Please design the member that carries a stool's back pad from beneath the seat; 8,000 a year, in full view.

Positions are from the post's axis and the seat's underside. Its level part slides in a channel 35.8 mm wide, from 76 to 160 mm behind the post, whose floor is 31 mm down. An M8 stud at 100 mm comes up through the floor into a loose nut plate 8 mm thick, which lies on top of the part and clamps it. Nothing may come nearer to the post than 25 mm.

The pad's stem lies against the rear of the upright. A collar, 35.4 mm wide inside and 60 mm high, holds the two together with an M8 stud, 153 mm below the pad's middle. The pad must move at least 45 mm in depth and in height, up to 310 mm above the seat's underside, with the upright about 230 mm behind the post.

A player leans back with 400 N, at most 320 mm above the seat's underside.

One bent tube can do the level run and the upright without a joint. I use flat oval tube, 35 x 18 x 3 mm in S355: its width guides it in channel and collar, and its flat faces give the clamps something to bear on. With the nut plate on top it fills 26 of the channel's 31 mm.

The upright leans back by 3 degrees. The bend has a centre-line radius of 50 mm, nearly three times the tube's depth, to keep the section from collapsing.

Two slots, 8.5 mm wide and 63 mm long, let the 8 mm studs travel 55 mm, and their ends are the stops. Both lie well clear of the bend. The load acts 342 mm above the level run's axis, so the moment is 137 Nm. Through a slot the modulus is about 780 mm³: 175 MPa, about half the steel's yield.

The tube is bent first and slotted afterwards, so the slots can't distort in the bender. Then it is polished and chromed.

CAD program (FreeCAD, mm):

```python
"""Arm. Its origin is the corner of its centre line."""

import math

import FreeCAD as App
import Part
from FreeCAD import Vector

BOLT_D = 8
ARM_W, ARM_T, ARM_R = 35, 18, 50  # flat oval tube
ARM_X, LEAN = 231, 3
ARM_WALL, ARM_FROM, ARM_UP = 3, 52, 217
SLOT_W = 8.5
DEPTH_KNOB_X, DEPTH = 100, (-20, 35)
HEIGHT_KNOB_UP, HEIGHT = 174, (-40, 15)

X, Y, Z = Vector(1, 0, 0), Vector(0, 1, 0), Vector(0, 0, 1)

lean = math.radians(LEAN)
upright = Vector(math.sin(lean), 0, math.cos(lean))
upright_normal = Vector(math.cos(lean), 0, -math.sin(lean))


def slot(center, along, across, length, width):
    """Closed wire of a slot; length is over the round ends."""
    a = along * ((length - width) / 2)
    r = across * (width / 2)
    tip = along * (length / 2)
    return Part.Wire([
        Part.LineSegment(center - a + r, center + a + r).toShape(),
        Part.Arc(center + a + r, center + tip, center + a - r).toShape(),
        Part.LineSegment(center + a - r, center - a - r).toShape(),
        Part.Arc(center - a - r, center - tip, center - a + r).toShape(),
    ])


bend = ARM_R * math.tan((math.pi / 2 - lean) / 2)  # from the corner to the ends of the arc
start = Vector(ARM_FROM - ARM_X, 0, 0)
arc_start = Vector(-bend, 0, 0)
arc_center = Vector(-bend, 0, ARM_R)
arc_middle = arc_center * (1 - ARM_R / arc_center.Length)
arc_end = upright * bend
path = Part.Wire([
    Part.LineSegment(start, arc_start).toShape(),
    Part.Arc(arc_start, arc_middle, arc_end).toShape(),
    Part.LineSegment(arc_end, upright * ARM_UP).toShape(),
])
outside = path.makePipeShell([slot(start, Y, Z, ARM_W, ARM_T)], True, False)
inside = path.makePipeShell(
    [slot(start, Y, Z, ARM_W - 2 * ARM_WALL, ARM_T - 2 * ARM_WALL)], True, False
)
arm = outside.cut(inside)

depth_center = Vector(DEPTH_KNOB_X - ARM_X - sum(DEPTH) / 2, 0, -ARM_T)
depth_slot = Part.Face(
    slot(depth_center, X, Y, DEPTH[1] - DEPTH[0] + BOLT_D, SLOT_W)
).extrude(Z * (2 * ARM_T))

height_center = upright * (HEIGHT_KNOB_UP + sum(HEIGHT) / 2) - upright_normal * ARM_T
height_slot = Part.Face(
    slot(height_center, upright, Y, HEIGHT[1] - HEIGHT[0] + BOLT_D, SLOT_W)
).extrude(upright_normal * (2 * ARM_T))

result = arm.cut(depth_slot).cut(height_slot)
Part.show(result)
```
